A 5 kg camera head hangs from a fixed vertical spindle and turns round it. This part joins the head's lid to the bearings.

Datum: the lid's top face on the pan axis, z up.
- Lid: 46 mm bore, 9.5 mm thick.
- Spindle: 25 mm journal, with a shoulder at z = 15.5 where a 28 mm collar begins.
- Two bearings, 25 x 37 x 7: one under that shoulder, the other with its underside at z = -18, on a gear's nose. A nut clamps both inner rings over a spacer.
- A 28 x 40 x 7 shaft seal runs on the collar.
- The fixed base above has a 48 mm recess with its roof at z = 24. Around it the base's underside is at z = 8.

The head's mass lies about 80 mm below the lid, and slopes reach 60°. Water drips on the lid. 100 a year.

All surfaces share one axis, so the part is turned from 6061 and anodised.

On a 60° slope the head tips it with 5 x 9.81 x 0.87 x 0.08 = 3.4 N m. With the bearings 26.5 mm apart, and the side pull of 43 N added, the lower one sees about 150 N, which is little. Their seats are 36.98 mm, a light press. A ledge 19.5 mm long and 34 mm inside separates the outer rings and carries the head.

The seal sits at the top of a 44 mm tube that rises to z = 23, into the base's recess. Water on the lid would have to climb 23 mm to reach it. The tube keeps 2 mm from the recess all round and 1 mm from its roof.

A spigot of 45.96 mm centres the part in the lid. A flange of 62 x 3 mm takes four countersunk M3 screws, so nothing stands up toward the base, which passes 5 mm above. Flange and screws are bedded in sealing compound, since water on the lid would otherwise creep under them into the head.

CAD program (build123d, mm):

```python
"""Pan bearing housing. z points up and is counted from 215 above the lid's top face, which lies at HOUSING_Z."""

import math
from dataclasses import dataclass
from build123d import *

HOUSING_Z = -215
CAP_D = 46
CAP_FLANGE = 62
CAP_T = 3
CAP_PCD = 53
SEAL_SEAT = 7.3
PAN_TOP, PAN_UPPER, PAN_LOWER = -192, -206.5, -233  # the bearing housing's top, and each bearing's underside
PITCH = {2: 0.4, 3: 0.5, 4: 0.7, 5: 0.8, 6: 1, 8: 1.25, 10: 1.5, 25: 1.5}
CLEAR = {2: 2.4, 3: 3.4, 4: 4.5, 5: 5.5, 6: 6.6, 8: 9, 10: 11}
SUNK_HEAD = 2.24
PRESS = 0.02  # what a seat is smaller than the pin or ring that is pressed into it
BEARINGS = {688: (8, 16, 5), 6900: (10, 22, 6), 6000: (10, 26, 8), 6805: (25, 37, 7)}
CUT = Mode.SUBTRACT


@dataclass
class Holes:
    """Like holes in one face, whose z points out of the metal. kind: drill, tap, ream, bore (to size, with a flat floor), sink (a counterbore), or mouth (only the lead-in)."""

    kind: str
    d: float
    face: Plane
    points: list
    depth: float
    through: bool = False
    mouth: float = 0  # diameter of a countersink or lead-in, 90 degrees
    fine: float = 0  # pitch of a fine thread

    def pitch(self):
        return self.fine or PITCH[self.d]

    def pilot(self):
        """Diameter and depth of a tapped hole's core."""
        return round(self.d - self.pitch() + 0.01, 1), self.depth + 2 * self.pitch()

    def seats(self, lift=0.0):
        """Where the screws or pins of these holes stand."""
        return [self.face.location * Pos(x, y, lift) for x, y in self.points]


def top(z):
    """A face that looks up; points are x, y."""
    return Plane.XY.offset(z)


def circle(pcd, count, start=0, at=(0, 0)):
    turns = [math.radians(start + 360 * k / count) for k in range(count)]
    return [(at[0] + pcd / 2 * math.cos(t), at[1] + pcd / 2 * math.sin(t)) for t in turns]


def sunk(m, face, points, depth):
    return Holes("drill", CLEAR[m], face, points, depth, True, SUNK_HEAD * m)


def drill(holes):
    for h in holes:
        with Locations(*h.seats()):
            Cylinder(h.d / 2, h.depth, align=(Align.CENTER, Align.CENTER, Align.MAX), mode=CUT)
            if h.kind == "tap" and not h.through:
                Cylinder(h.pilot()[0] / 2, h.pilot()[1], align=(Align.CENTER, Align.CENTER, Align.MAX), mode=CUT)
            if h.mouth:
                Cone(h.d / 2, h.mouth / 2, (h.mouth - h.d) / 2, align=(Align.CENTER, Align.CENTER, Align.MAX), mode=CUT)


def turned(*profile, mode=Mode.ADD):
    """Revolves a profile of (diameter, z) about z."""
    with BuildSketch(Plane.XZ, mode=Mode.PRIVATE) as half:
        Polygon(*[(d / 2, z) for d, z in profile], align=None)
    revolve(half.sketch, Axis.Z, mode=mode)


SEAT = BEARINGS[6805][1] - PRESS
PAN_CAP_SCREWS = sunk(3, top(HOUSING_Z + CAP_T), circle(CAP_PCD, 4, 90), CAP_T)
PAN_CAP_PROFILE = [(37.6, PAN_LOWER), (CAP_D - 1, PAN_LOWER), (CAP_D - 0.04, PAN_LOWER + 0.5), (CAP_D - 0.04, HOUSING_Z), (CAP_FLANGE, HOUSING_Z), (CAP_FLANGE, HOUSING_Z + CAP_T), (CAP_D - 2, HOUSING_Z + CAP_T),
                   (CAP_D - 2, PAN_TOP), (40.6, PAN_TOP), (40, PAN_TOP - 0.6), (40, PAN_TOP - SEAL_SEAT), (SEAT, PAN_TOP - SEAL_SEAT), (SEAT, PAN_UPPER), (34, PAN_UPPER), (34, PAN_LOWER + 7), (SEAT, PAN_LOWER + 7), (SEAT, PAN_LOWER + 0.3)]

with BuildPart() as cap:
    turned(*PAN_CAP_PROFILE)
    drill([PAN_CAP_SCREWS])

result = cap.part
```
